The arm between a walk-behind cart's steering hinge and its tiller head. Positions are from the hinge pin with the arm upright, y forward, z up.
- Hinge: a 20 mm pin in flanged bushes, 23 mm outside with 1.5 mm flanges, between ears 54 mm apart. Travel 60°, backward and down.
- Next to the hinge the arm leans back 30°; stops touch it 50 mm from the pin, and a 700 N gas spring acts on its left side at 170 mm, on a separate 16 mm boss welded there.
- A switch 68 mm from the pin, at mid-travel, must see steel from about 10 to 50°. It reaches 4 mm and stands 2 mm from the arm's side.
- The head's socket is 50 mm square and leans back 5°; the arm ends in it at y -157, z 694. An M8 screw crosses 15 mm below that end.
- An 8 mm cable runs down inside, past the pin.
- A bolt head lies 47 mm below the pin.
- Pull at the grips: 400 N, 0.85 m up. 200 a year.

The socket asks for 50 mm square, and the cable for a hollow section, so this is a square tube with 4 mm walls. It also suits the switch: the tube's corners are rounded by 8 mm, so the switch sees 22.3 mm of the 25 mm half width. At 68 mm from the pin that covers 19.1° to each side of the arm, from 11 to 49° of travel.

The lean changes from 30° to 5°, so the tube has one bend of 25°, its corner 226 mm from the pin. The radius of 150 mm is three tube widths, and stretches the outer wall by 25/150, or 17%, so the tube is bent over a mandrel. The straight below it runs to 193 mm, past the gas spring's place.

The pull gives 340 N m and about 35 MPa, well within S235, which bends easily. Between the bush and the inner wall 9.5 mm remain for the cable. The foot ends 28 mm below the pin; its corners sweep 37.5 mm and clear the bolt head. The bush holes are reamed after bending.

The part in build123d (millimetres):

```python
"""Tiller arm, upright. In the plane of its bend, from the hinge: x is forward (the brief's y), y is up (the brief's z), z is to the right."""

from math import cos, radians, sin
from build123d import *

CLEAR = {3: 3.4, 4: 4.5, 5: 5.5, 6: 6.6, 8: 9, 10: 11, 12: 13.5}  # ISO 273 medium
TILLER_PIN = 20
BUSH_OD = {40: 44, 30: 34, 25: 28, 20: 23}  # ISO 3547 bushes
TILLER_W, TILLER_WALL, TILLER_FOOT, TILLER_LOWER, TILLER_UPPER, TILLER_R = 50, 4, 28, 226, 500, 150
TILLER_RAKE = 30
TILLER_LEAN = 5
TILLER_SCREW_BACK = 15
Z = Vector(0, 0, 1)


def polar(r, angle, about=(0, 0)):
    return about[0] + r * cos(radians(angle)), about[1] + r * sin(radians(angle))


KNEE = polar(TILLER_LOWER, 90 + TILLER_RAKE)
TILLER_END = polar(TILLER_UPPER, 90 + TILLER_LEAN, KNEE)
TILLER_SCREW = polar(TILLER_UPPER - TILLER_SCREW_BACK, 90 + TILLER_LEAN, KNEE)


def hollow(w, h, wall, corner=None):
    """A rectangular hollow section; EN 10219, unless its corner is given."""
    corner = corner or 2 * wall
    with BuildSketch() as sketch:
        RectangleRounded(w, h, corner)
        RectangleRounded(w - 2 * wall, h - 2 * wall, corner - wall, mode=Mode.SUBTRACT)
    return sketch.sketch


def holes(d, *points):
    with Locations(*points):
        Hole(d / 2)


foot = polar(-TILLER_FOOT, 90 + TILLER_RAKE)
with BuildPart() as arm:
    with BuildLine() as path:
        FilletPolyline(foot, KNEE, TILLER_END, radius=TILLER_R)
    sweep(Plane((*foot, 0), x_dir=Z, z_dir=(*KNEE, 0)) * hollow(TILLER_W, TILLER_W, TILLER_WALL), path.line)
    holes(BUSH_OD[TILLER_PIN], (0, 0))
    holes(CLEAR[8], TILLER_SCREW)

result = arm.part
```
